Design the link between a 4 kg robot's base and its upper arm; 1,500 a year.

Datum: the base reducer's output face, on the vertical axis. Its 80 mm rim centres the link, with eight M5 on a 44 mm circle and a 6 mm dowel 31 mm out, midway between two screws. The level arm axis lies 20 mm ahead and 164 mm up. The arm's hub there is 86 mm wide. Its reducer enters from the right: body 78 mm, eight M4 on an 87 mm circle. A hollow trunnion enters from the left: pilot 54 mm, four M3 on a 61.5 mm circle. The link also houses the arm's motor, 60 mm square and 112 mm long, at 117.5 mm belt centres, and a 12 mm wire bundle. The wires rise on the vertical axis through a tube that this link holds by its 27 mm head and its collar, 34 mm wide and 2 mm thick.

The drive peaks at 157 N m. At -80 and +140 degrees the arm strikes rubber buffers here at about 26 kN. A post on the base, 107 mm out and 22 mm high, ends the turn. A 5 mm gauge pin sets each joint's zero through drill bushes in this link: into the base 107 mm out at the rear, and into the arm's left side 40 mm behind and 41 mm above its axis.

A hollow body with a motor, wires and two bearing seats suits a gravity die casting in A356 with sand cores, milled afterwards. General walls are 7 mm.

Two cheeks stand 89 mm apart, 1.5 mm clear of the hub on each side. Their bores are cut in line from one side, so reducer and trunnion share an axis. A saddle joins the cheeks 95 mm above the output face. It is 5 mm thick, and 6.5 mm under the buffers, which sit close to the cheeks so that the blow goes into them.

The motor lies across the link under the saddle, 106 mm below the arm axis and 50 mm behind it. It goes in through a window in the right wall, and its belt runs outside that wall. A 56 mm hole in the saddle lets a key reach the eight M5 screws in the floor. A lug at 107 mm radius in front meets the base's post. The openings for motor and wires also support the cores.

The part in CadQuery (millimetres):

```python
"""Shoulder. x forward, y to the left, z up from the underside of the base, on the vertical axis J1.

The base reducer's output face, the brief's datum, is at z = 181; J2 is the level arm axis.
"""

import math
import cadquery as cq

J1_SEAM = 182  # top of the base
J2_AHEAD, J2_HEIGHT = 20, 345
LEFT = (0, 1, 0)
RIGHT = (0, -1, 0)
UP = (0, 0, 1)
DOWN = (0, 0, -1)
AHEAD = (1, 0, 0)
STOCK = 1.5  # on cast faces that are machined
DOWEL_PRESS = 0.01
SPOT = 1  # depth of the spot face under a screw that carries a joint
SEAM = 1  # running gap between two links
LEAD_IN = 0.5
PANEL_GAP = 0.7  # round a cover that lies flush
PITCH = {2.5: 0.45, 3: 0.5, 4: 0.7, 5: 0.8, 8: 1.25}
CLEARANCE = {2.5: 2.9, 3: 3.4, 4: 4.5, 5: 5.5, 8: 9}
HEAD = {2.5: 4.5, 3: 5.5, 4: 7, 5: 8.5, 8: 13}  # ISO 4762
GEAR = {
    "J1": dict(flange_t=9, body_l=13, out_d=80, out_z=21, out_pcd=44, out_screw=5, out_n=8, dowel=6, dowel_r=31),  # its wide output bearing takes 258 N m of tilt
    "J2": dict(pcd=87, screw=4, body_d=78, body_l=27, out_z=35),
}
GEAR_SCREWS = 8
PILOT = {joint: gear["out_z"] - gear["body_l"] - SEAM for joint, gear in GEAR.items()}
BELT = {"J2": dict(pitch=5, teeth=75, motor_teeth=28, gear_teeth=28)}
BEARING = {"J2": (50, 65, 7)}
ARM_BUFFER, ARM_BUFFER_CORNER, ARM_BUFFER_ASIDE = (36, 18, 12), 3, 31  # a pair at each end of J2, close to the cheeks and to the upper arm's flanks
GAUGE_D = 5
GAUGE_SEAT = 8
GAUGE_BUSH = (GAUGE_D, GAUGE_SEAT, 8, 11, 2.5)  # DIN 172: bore, outside, length, head and its thickness


def centres(pitch, teeth, motor_teeth, gear_teeth):
    """Distance between the axes of a belt's pulleys."""
    free = pitch * (teeth - (motor_teeth + gear_teeth) / 2)
    step = pitch * (gear_teeth - motor_teeth) / math.pi
    return (free + math.sqrt(free**2 - 2 * step**2)) / 4


def polar(r, angle, centre=(0, 0)):
    return centre[0] + r * math.cos(math.radians(angle)), centre[1] + r * math.sin(math.radians(angle))


def ring(pcd, count, first=0, centre=(0, 0)):
    return [polar(pcd / 2, first + 360 * k / count, centre) for k in range(count)]


def dowel_at(joint):
    """The dowel between a link and its reducer's output stands midway between two screws."""
    return polar(GEAR[joint]["dowel_r"], 180 / GEAR[joint]["out_n"])


DECK = 151
LUG_R = 107  # of the shoulder's two lugs and the post between them
J2_AT = (J2_AHEAD, J2_HEIGHT)
CHEEK_R = 55
SHOULDER_ROWS = [
    (178, -94, 94, -94, 94, 2, 2),
    (198, -94, 91, -93, 92, 2, 2.1),
    (225, -92, 76, -92, 89, 2.2, 2.9),
    (260, -88, 56.5, -92, 85, 2.6, 4.4),
    (300, -72, 59, -91, 81, 3.4, 5),
    (J2_HEIGHT, -44, J2_AHEAD + CHEEK_R, -90, 76, 4.6, 5),
]
SHOULDER_WALL, SHOULDER_FLOOR, SHOULDER_HUB = 7, 191, 92
SHOULDER_GAP = 44.5  # half the room between the cheeks
SHOULDER_SEAM, SHOULDER_PLATE = -55, 53  # faces that carry the reducer and the trunnion
SADDLE = [(-140, 306, 30), (10.5, 236, -40), (110, 232, 30), (140, 240, 30), (140, 420, 30), (-140, 420, 30)]
SADDLE_HEIGHT, SADDLE_WALL, SADDLE_HOLE = 276, 5, 56
SHOULDER_PANEL = [(-52, 210, 5), (24, 210, 5), (136, 245, -110), (22, 344, 37), (106, 230, 164)]
SHOULDER_PANEL_SCREWS = [(-47, 215, 71), (19, 215, 82), (-1, 304, 75)]  # x, z, y of the boss
SHOULDER_COVER_POST = (43, 289)
REAR_LUG, FRONT_LUG = (-LUG_R, 206, 219), (LUG_R, 184, 200)  # x of the round end's centre, low, high
J2_BELT_ANGLE = 245
J2_MOTOR_AT = polar(centres(**BELT["J2"]), J2_BELT_ANGLE, J2_AT)
J2_PLATE_SLOTS = [(-20, 39), (20, 39), (-9, -39.5)]
J2_FIRST_SCREW = 230
J2_REAR_BUFFER, J2_REAR_TILT = (-52, 1.5), (4, 1.5)  # on the saddle, and height; tilted across and along to lie flat on the arm's crowned back
J2_FRONT_BUFFER, J2_FRONT_TILT = (4, -2.5), 8  # distance down the saddle's front slope, and height; it lies square to the arm
BUFFER_WALL = 6.5  # of the saddle under the buffers, and of the upper arm's front
SHOULDER_CLIP = (-1, 280)
ARM_EDGE = 4
J2_GAUGE = (-20, 386)


def spot(out, u, v, w):
    """The point at w along the axis of out, and at u, v on the other two axes."""
    return cq.Vector(u, w, v) if out[1] else cq.Vector(u, v, w)


def arcs(outline, inset=0):
    """Start, middle and end of each arc of an outline."""
    normals = []
    for (u, v, r), (u2, v2, r2) in zip(outline, outline[1:] + outline[:1]):
        normals.append(math.degrees(math.atan2(v2 - v, u2 - u) - math.acos((r - r2) / math.hypot(u2 - u, v2 - v))))
    found = []
    for (u, v, r), first, last in zip(outline, normals[-1:] + normals, normals):
        sweep_angle = (last - first) % 360 if r > 0 else -((first - last) % 360)
        found.append([polar(r - inset, first + sweep_angle * part, (u, v)) for part in (0, 0.5, 1)])
    return found


def contour(outline, out, w, inset=0):
    (start, middle, end), *others = arcs(outline, inset)
    path = cq.Workplane("XZ" if out[1] else "XY", origin=spot(out, 0, 0, w).toTuple())
    path = path.moveTo(*start).threePointArc(middle, end)
    for start, middle, end in others:
        path = path.lineTo(*start).threePointArc(middle, end)
    return path.close()


def slab(outline, levels, out=LEFT):
    """A solid lofted through one outline at several levels: (place along the axis, inset)."""
    return cq.Solid.makeLoft([contour(outline, out, w, inset).val() for w, inset in levels])


def prism(outline, low, high, out=LEFT, inset=0):
    return contour(outline, out, low, inset).extrude(low - high if out[1] else high - low)


def oblong(u0, u1, v0, v1, r):
    return [(u0 + r, v0 + r, r), (u1 - r, v0 + r, r), (u1 - r, v1 - r, r), (u0 + r, v1 - r, r)]


def rod(d, at, low, high, out=LEFT, top_d=None):
    start, direction = spot(out, *at, low), spot(out, 0, 0, high - low)
    if top_d:
        return cq.Solid.makeCone(d / 2, top_d / 2, abs(high - low), start, direction)
    return cq.Solid.makeCylinder(d / 2, abs(high - low), start, direction)


def block(x=(-400, 400), y=(-400, 400), z=(-400, 500)):
    return cq.Workplane("XY", origin=(x[0], y[0], z[0])).box(x[1] - x[0], y[1] - y[0], z[1] - z[0], centered=False)


def turned(profile):
    """A body of revolution about z, from (diameter, z) corners."""
    return cq.Workplane("XZ").polyline([(d / 2, z) for d, z in profile]).close().revolve(360, (0, 0), (0, 1))


DRILL_POINT = math.tan(math.radians(20)) / 2  # length of a 140 degree point, in diameters
REAM_STOCK, REAM_ROOM, TAP_ROOM = 0.2, 1, 3  # on the diameter; under a reamer; pitches under a tap


def holes(kind, points, level, out, d, depth=0):
    return [(kind, spot(out, u, v, level), out, d, depth) for u, v in points]


def dowel_hole(joint, level, out, depth):
    at, d = [dowel_at(joint)], GEAR[joint]["dowel"]
    return holes("ream", at, level, out, d - DOWEL_PRESS, depth) + holes("sink", at, level, out, d)


def cutter(kind, at, out, d, depth):
    """The room that a feature takes."""
    if kind in ("face", "pocket", "spot"):
        side = [(d, 2 * STOCK), (d, -depth), (0, -depth)]
    elif kind in ("seat", "line"):
        side = [(d + 2 * LEAD_IN, 0), (d, -LEAD_IN), (d, -depth), (0, -depth)]
    elif kind == "sink":
        side = [(d + 2 * LEAD_IN, 0), (0, -d / 2 - LEAD_IN)]
    elif kind == "drill":
        side = [(d, STOCK), (d, -depth), (0, -depth - d * DRILL_POINT)]
    else:
        core, more = (round(d - REAM_STOCK, 1), REAM_ROOM) if kind == "ream" else (d - PITCH[d], TAP_ROOM * PITCH[d])
        side = [(d, STOCK), (d, -depth), (core, -depth), (core, -depth - more), (0, -depth - more - core * DRILL_POINT)]
    return turned([(0, side[0][1]), *side]).val().moved(cq.Location(cq.Plane(at, AHEAD, out)))


def machined(blank, cuts):
    piece = blank
    for kind in ("face", "pocket", "seat", "line", "spot", "drill", "ream", "tap", "sink"):
        if tools := [cutter(*cut) for cut in cuts if cut[0] == kind]:
            piece = cq.Workplane(obj=piece.val().cut(*tools)).clean()
    return piece


FORK = {"J2": (-1, -SHOULDER_SEAM, SHOULDER_PLATE, SHOULDER_GAP, J2_FIRST_SCREW)}  # side, face, plate, gap, first screw
TRUNNION_STEP = 4
TRUNNION_RIM = 18


def trunnion_screws(joint, centre=(0, 0)):
    return ring(BEARING[joint][0] + 11.5, 4, 20, centre)


def cheek_cuts(joint, centre):
    gear = GEAR[joint]
    side, face, plate, gap, first = FORK[joint]
    near, far = (0, side, 0), (0, -side, 0)
    return [
        *holes("seat", [centre], side * face, near, gear["body_d"], face - gap + 0.5),
        *holes("tap", ring(gear["pcd"], GEAR_SCREWS, first, centre), side * face, near, gear["screw"], face - gap + 2),
        *holes("line", [centre], -side * plate, far, BEARING[joint][0] + TRUNNION_STEP, plate - gap + 0.5),
        *holes("tap", trunnion_screws(joint, centre), -side * plate, far, 3, plate - gap + 2),
    ]


def clamp_ring_size(joint):
    """Bore and outside of the ring under an output's screws."""
    gear = GEAR[joint]
    return [gear["out_pcd"] + side * (HEAD[gear["out_screw"]] + 0.5) for side in (-1, 1)]


def tilt(across, along):
    return cq.Location((0, 0, 0), (1, 0, 0), across) * cq.Location((0, 0, 0), (0, 1, 0), along)


def on_slope(outline, k, along, height=0):
    """A place on the straight that follows circle k of a gap's outline, with z into the gap."""
    (_, _, start), (end, _, _) = arcs(outline)[k : k + 2]
    start, run = spot(LEFT, *start, 0), (spot(LEFT, *end, 0) - spot(LEFT, *start, 0)).normalized()
    return cq.Location(cq.Plane(start, run, run.cross(cq.Vector(*LEFT)))) * cq.Location((along, 0, height))


def shoulder_body(wall=0):
    """The shoulder's skin with its covers on, or the room that a wall of this thickness leaves inside it."""
    rows = []
    for k, (a, b) in enumerate(zip(SHOULDER_ROWS, SHOULDER_ROWS[1:])):
        before = SHOULDER_ROWS[k - 1] if k else [2 * p - q for p, q in zip(a, b)]
        after = SHOULDER_ROWS[k + 2] if k + 2 < len(SHOULDER_ROWS) else [2 * q - p if i != 2 else p - 8 for i, (p, q) in enumerate(zip(a, b))]
        rows += [a, [(9 * (p + q) - o - r) / 16 for o, p, q, r in zip(before, a, b, after)]]
    _, rear, _, right, left, n_rear, n_front = SHOULDER_ROWS[-1]
    rows = [(z, x0 + 1.15 * wall, x1 - 1.1 * wall, y0 + wall, y1 - wall, a, b) for z, x0, x1, y0, y1, a, b in rows]
    for angle in (0, 18, 36, 52, 66, 77, 84):  # over the top of the cheeks
        half, rise = polar(CHEEK_R - wall, angle)
        narrow = (1 - math.sin(math.radians(angle)) ** n_front) ** (1 / n_front)
        flank = (J2_AHEAD - CHEEK_R - rear) * max(1 - angle / 36, 0) ** 2
        rows.append((J2_HEIGHT + rise, J2_AHEAD - half - flank, J2_AHEAD + half, (right + wall) * narrow, (left - wall) * narrow, n_rear - angle / 40, n_front - angle / 34))
    sections = []
    for z, x0, x1, y0, y1, n_rear, n_front in rows:
        points = []
        for c, s in ring(2, 32):
            n = n_front if c > 0 else n_rear
            r = (abs(c) ** n + abs(s) ** n) ** (-1 / n)
            points.append(cq.Vector((x0 + x1) / 2 + r * c * (x1 - x0) / 2, r * abs(s) * (y1 if s > 0 else y0), z))
        sections.append(cq.Wire.assembleEdges([cq.Edge.makeSpline(points, periodic=True, parameters=list(range(33)))]))
    return cq.Workplane(obj=cq.Solid.makeLoft(sections))


def shoulder_skin():
    skin = shoulder_body().intersect(block(y=(SHOULDER_SEAM - STOCK, 200), z=(J1_SEAM + SEAM, 500)))
    for x, low, high in (REAR_LUG, FRONT_LUG):
        lug = prism([(x, 0, 8), (math.copysign(80, x), 0, 11)], low, high, UP)
        skin = skin.union(lug.faces(">Z").edges().fillet(2))
    return skin.union(slab([(*J2_GAUGE, 7.5), (J2_GAUGE[0] + 14, J2_GAUGE[1] - 14, 11)], [(0, -1), (SHOULDER_PLATE + SPOT, 0.3)]))


J2_BUFFERS = [
    *[cq.Location((J2_REAR_BUFFER[0], side * ARM_BUFFER_ASIDE, SADDLE_HEIGHT + J2_REAR_BUFFER[1])) * tilt(side * J2_REAR_TILT[0], -J2_REAR_TILT[1]) for side in (-1, 1)],
    *[on_slope(SADDLE, 1, *J2_FRONT_BUFFER) * tilt(0, -J2_FRONT_TILT) * cq.Location((0, side * ARM_BUFFER_ASIDE, 0)) for side in (-1, 1)],
]


def shoulder_cores():
    length, width, _ = [size / 2 + 0.5 for size in ARM_BUFFER]
    seat = oblong(-length, length, -width, width, ARM_BUFFER_CORNER)

    room = (
        shoulder_body(SHOULDER_WALL)
        .intersect(block(y=(SHOULDER_SEAM + 8, 200), z=(SHOULDER_FLOOR, 500)))
        .union(prism(SHOULDER_PANEL, SHOULDER_PLATE + 3, 110, inset=-PANEL_GAP))
        .cut(prism(SADDLE, -70, SHOULDER_PLATE + STOCK, inset=-SADDLE_WALL))
        .cut(block((-100, -SADDLE_HOLE / 2 + 8), (SHOULDER_SEAM, SHOULDER_PLATE + STOCK), (SADDLE_HEIGHT - BUFFER_WALL, SADDLE_HEIGHT)))
    )
    for place in J2_BUFFERS[2:]:
        room = room.cut(prism(seat, -BUFFER_WALL, 0, UP, -8).val().moved(place))
    for x, z, y in SHOULDER_PANEL_SCREWS[:2]:
        room = room.cut(prism([(x, z, 5), (x * 0.9, SHOULDER_FLOOR - 2, 7)], y - 13, y + STOCK))
    room = room.cut(rod(12, SHOULDER_PANEL_SCREWS[2][:2], SHOULDER_PLATE, SHOULDER_PANEL_SCREWS[2][2] + STOCK, top_d=10))
    x, z = J2_MOTOR_AT
    room = (
        room.union(prism(oblong(x - 32.5, x + 32.5, z - 33.5, z + 33.5, 7), -70, -40))
        .union(rod(SADDLE_HOLE - 2 * STOCK, (0, 0), 255, SADDLE_HEIGHT + 5, UP))
        .union(rod(J1_TUBE_HEAD - 2 * STOCK, (0, 0), 170, 195, UP))
        .union(rod(BEARING["J2"][0] + 1, J2_AT, 40, 60))
        .union(rod(GEAR["J1"]["out_d"] - 2 * STOCK, (0, 0), 170, J1_OUTPUT - STOCK, UP))
    )

    gap = (
        prism(SADDLE, -SHOULDER_GAP, SHOULDER_GAP)
        .faces("|Y")
        .edges()
        .fillet(ARM_EDGE)
        .union(rod(GEAR["J2"]["body_d"] - 2 * STOCK, J2_AT, -70, 0))
    )
    for place in J2_BUFFERS[:2]:
        gap = gap.cut(slab(seat, [(-4, -7), (0, -1.5)], UP).moved(place))
    for place in J2_BUFFERS[2:]:
        gap = gap.union(prism(seat, 0, ARM_BUFFER[2], UP).val().moved(place))
    return [room, gap]


J1_OUTPUT = DECK + GEAR["J1"]["flange_t"] + GEAR["J1"]["out_z"]
J1_HUB_FACE = J1_OUTPUT - PILOT["J1"]
J1_TUBE_HEAD, J1_TUBE_COLLAR, J1_TUBE_COLLAR_T = 27, 34, 2
SHOULDER_CUTS = [
    *holes("face", [(0, 290)], SHOULDER_SEAM, RIGHT, 280),
    *cheek_cuts("J2", J2_AT),
    *holes("tap", [(J2_MOTOR_AT[0] + u, J2_MOTOR_AT[1] + v) for u, v in J2_PLATE_SLOTS] + [SHOULDER_COVER_POST], SHOULDER_SEAM, RIGHT, 4, 12.5),
    *holes("pocket", [J2_AT], SHOULDER_PLATE + 8, LEFT, BEARING["J2"][0] + TRUNNION_RIM + 1, 8),
    *holes("spot", [J2_GAUGE], SHOULDER_PLATE + SPOT, LEFT, GAUGE_BUSH[3] + 1, SPOT),
    *holes("ream", [J2_GAUGE], SHOULDER_PLATE, LEFT, GAUGE_SEAT, SHOULDER_PLATE - SHOULDER_GAP + 1),
    *holes("tap", [SHOULDER_CLIP], SHOULDER_PLATE + STOCK, LEFT, 3, 7),
    *[cut for x, z, seat in SHOULDER_PANEL_SCREWS for cut in holes("pocket", [(x, z)], seat + STOCK, LEFT, 13, STOCK) + holes("tap", [(x, z)], seat, LEFT, 4, 9)],
    *holes("pocket", [(0, 0)], J1_HUB_FACE - STOCK, DOWN, SHOULDER_HUB + 4, STOCK),
    *holes("seat", [(0, 0)], J1_HUB_FACE, DOWN, GEAR["J1"]["out_d"], PILOT["J1"]),
    *holes("pocket", [(0, 0)], J1_OUTPUT, DOWN, J1_TUBE_COLLAR + 1, J1_TUBE_COLLAR_T + 0.1),
    *holes("seat", [(0, 0)], J1_OUTPUT + J1_TUBE_COLLAR_T + 0.1, DOWN, J1_TUBE_HEAD, 9),
    *holes("drill", ring(GEAR["J1"]["out_pcd"], GEAR["J1"]["out_n"]), J1_OUTPUT, DOWN, CLEARANCE[5], 11),
    *dowel_hole("J1", J1_OUTPUT, DOWN, 11),
    *holes("pocket", [(0, 0)], SADDLE_HEIGHT, UP, SADDLE_HOLE, 10.5),  # for the sealing end cap
    *holes("pocket", [(0, 0)], SHOULDER_FLOOR, UP, clamp_ring_size("J1")[1] + 0.6, SPOT),
    *holes("spot", [(-LUG_R, 0)], REAR_LUG[1], DOWN, GAUGE_BUSH[3] + 1, SPOT),
    *holes("ream", [(-LUG_R, 0)], REAR_LUG[1] + SPOT, DOWN, GAUGE_SEAT, 13),
]


def shoulder_hub():
    """The boss that sits on the J1 output."""
    return rod(SHOULDER_HUB, (0, 0), J1_SEAM + 3, J1_HUB_FACE - STOCK, UP, SHOULDER_HUB - 3)


blank = shoulder_skin().union(shoulder_hub())
for core in shoulder_cores():
    blank = blank.cut(core)

result = machined(blank, SHOULDER_CUTS)
```
